- Backs up a light receiver that hangs under a circuit board on its own legs, so that a knock does not bend the legs or load their solder.
- Datum: board's underside at z = 0, middle leg at x = y = 0, mm.
- Legs: three in a row along x at 2.54 pitch, each 0.5 × 0.4, straight down from the board and then bent toward −y.
- Receiver: 5.0 wide, 2.8 thick, back face at z −10.5, from y −1.8 to −8.75. Its lens looks down at y −6.25.
- The housing has a floor 0.1 below the receiver's face, from its leg end to y −3.6.
- A battery stands beyond y −4.0, its underside 0.2 above the receiver's back, and a charge socket beyond x −5.0.
- The housing wall is a cylinder of radius 17.0 about (−2.6, −14.3).
- It goes on over the legs before soldering and must not short them.
- The toy falls 1 m.
- Needed: 200,000 a year.

The spacer fills the 10.5 mm between board and receiver, so a push on the receiver under the fins goes into the board and not through three thin legs. Polypropylene insulates and moulds well at this size.

The body is a narrow sleeve round all three legs, with a slot of about 5.9 × 1.0 mm at the receiver's end, 6.1 × 1.3 mm at the board, and walls of about 0.77 mm. It stops 0.5 mm short of the receiver's back, to leave room for the bends. Two fins go the full depth and stand on the receiver. They reach to y −3.5, which after draft gives them about 1.6 mm of its back to press on and keeps them 0.5 mm from the battery. They stand 3 mm apart, so the receiver cannot rock sideways.

The fins alone would let it tip lengthwise. They end at y −3.4 and the lens is at y −6.25, so a push on the lens would pull on the legs with 2.9 / 3.4, or about 85%, of its force, and the battery leaves no room for longer fins. The housing's designer is therefore asked for two crush ribs on the floor under the receiver, 0.3 mm high, 0.4 mm wide at the foot and pointed, in line with the fins from y −2.0 to −3.2. They close the 0.1 mm gap there and crush by 0.2 mm, and so hold the leg end up against the fins. A push on the lens then loads the ribs' ends nearest the legs, with 2.9 / 1.4, or about twice, its force, instead of the legs. Until the housing has these ribs, the legs still take the 85%, so it needs them before this is made. The model below is of the spacer alone.

The slot and the outside are drafted along the legs, so the mould needs only two halves.

The part in OpenSCAD (millimetres):

```openscad
// Receiver spacer. Hangs from the board's underside at z = 0 round the receiver's legs; its two fins stand on the receiver's back

$fn = 96;
eps = 0.01;

WALL = 0.95;
FIT_DRAFT = 0.7;  // draft of bores, posts and ribs
BELLY_Z = 6.0;
TUB_FLOOR_Z = BELLY_Z + WALL;
LEG_PITCH = 2.54;
CELL_T = 8.0;
FOAM_T = 3.0;
FOAM_SQUEEZE = 0.7;
BOARD_Z = TUB_FLOOR_Z + CELL_T + FOAM_T - FOAM_SQUEEZE;
RECEIVER_LEG = [0.5, 0.4];
RECEIVER_BACK_Z = TUB_FLOOR_Z - 0.2;
RECEIVER_LEGS_W = 2 * LEG_PITCH + RECEIVER_LEG[0];
SPACER_H = BOARD_Z - RECEIVER_BACK_Z;
SPACER_T = 0.9;
SPACER_SLOT = [RECEIVER_LEGS_W + 0.3, 1.0];
SPACER_FIN_L = 3.5;
SPACER_FIN_PITCH = 3.0;
SPACER_FIN_DROP = 0.5;

length = SPACER_SLOT[0];
width = SPACER_SLOT[1];

// Rounded block from z = bottom to z = top, widening upwards by the draft; size and r hold at z = 0
module drafted_block(size, r, bottom, top) {
    hull()
        for (x = [-1, 1], y = [-1, 1])
            translate([x * (size[0] / 2 - r), y * (size[1] / 2 - r), bottom])
                cylinder(h = top - bottom,
                         r1 = r + bottom * tan(FIT_DRAFT),
                         r2 = r + top * tan(FIT_DRAFT));
}

module fin() {
    fin_length = SPACER_FIN_L - width / 2 - 0.2;
    translate([0, -width / 2 - 0.2 - fin_length / 2, 0])
        drafted_block([SPACER_T + 0.1, fin_length], 0.3, -SPACER_H, 0);
}

difference() {
    union() {
        drafted_block([length + 2 * SPACER_T, width + 2 * SPACER_T], SPACER_T + 0.2,
                      SPACER_FIN_DROP - SPACER_H, 0);
        for (side = [-1, 1])
            translate([side * SPACER_FIN_PITCH / 2, 0, 0])
                fin();
    }
    translate([0, 0, -SPACER_H])
        drafted_block(SPACER_SLOT, 0.2, -eps, SPACER_H + eps);
}
```
